- Gives a 30 to 40 g solar car its grip on smooth floors.
- Rim: groove 16.6 mm across and 2.8 mm wide, between flanges 18.3 mm across; 4.6 mm wide over all.
- The axle runs 12.5 mm above the floor.
- Fitted by hand over one flange; it must then stay put without glue.
- Drive: up to 1.4 mN m. Load: 8.8 N, with 7 N sideways in a skid.
- Power is scarce, so it should roll easily.
- Sunlight, up to 60 °C.
- Three per car, 300,000 a year.

Grip and a stretch fit both call for an elastomer. TPE can be injection-moulded in short cycles without curing, which suits 300,000 a year.

The outside is 25 mm, as the axle height demands. The tread is a half round of 2.35 mm radius, so that on a hard floor it touches along a narrow line and does not scrub over its full width.

Inside, the foot fills the 2.8 mm groove, and its bore is 0.09 mm tight. That alone could creep, so a low ring stands 0.3 mm proud in the middle of the bore. There the tyre measures 15.9 mm and is stretched by about 4 % on the rim. Passing over the flange stretches it by 15 %, which TPE takes easily. The side walls lap over both flanges, so that the hard rim does not touch the floor when the car leans.

The part in OpenSCAD (millimetres):

```openscad
// Tyre.

$fn = 96;

TYRE_R = 12.5;
RIM_R = 9.15;
RIM_WIDTH = 4.6;
GROOVE_R = 8.3;
FLANGE = 0.9;
TYRE_WIDTH = 4.7;
TYRE_GRIP = 0.09;  // the bore is tight in the groove, and a ring in it adds 3.6 % of stretch
TYRE_RING = 0.3;

side = TYRE_WIDTH / 2;
bead = RIM_WIDTH / 2 - FLANGE;
shoulder = TYRE_R - side;
seat = GROOVE_R - TYRE_GRIP / 2;

// radius and half angle of the ring in the bore
ring_r = (pow(bead / 2, 2) + pow(TYRE_RING, 2)) / (2 * TYRE_RING);
ring_a = asin(bead / 2 / ring_r);

// radius and angle of the side walls, which fall 0.2 from shoulder to rim
wall_r = (pow(shoulder - RIM_R, 2) + pow(0.2, 2)) / (2 * 0.2);
wall_a = asin((shoulder - RIM_R) / wall_r);

// points of an arc from angle a to angle b, without the last one
function arc(centre, r, a, b, n) =
    [for (i = [0 : n - 1]) let (t = a + (b - a) * i / n) centre + r * [cos(t), sin(t)]];

module profile() {
    polygon(concat(
        [[RIM_R, side - 0.2], [RIM_R, bead], [seat, bead]],
        arc([seat - TYRE_RING + ring_r, 0], ring_r, 180 - ring_a, 180 + ring_a, 24),
        [[seat, -bead / 2], [seat, -bead], [RIM_R, -bead]],
        arc([shoulder, wall_r - side], wall_r, -90 - wall_a, -90, 12),
        arc([shoulder, 0], side, -90, 90, 48),
        arc([shoulder, side - wall_r], wall_r, 90, 90 + wall_a, 12)
    ));
}

rotate_extrude() profile();
```
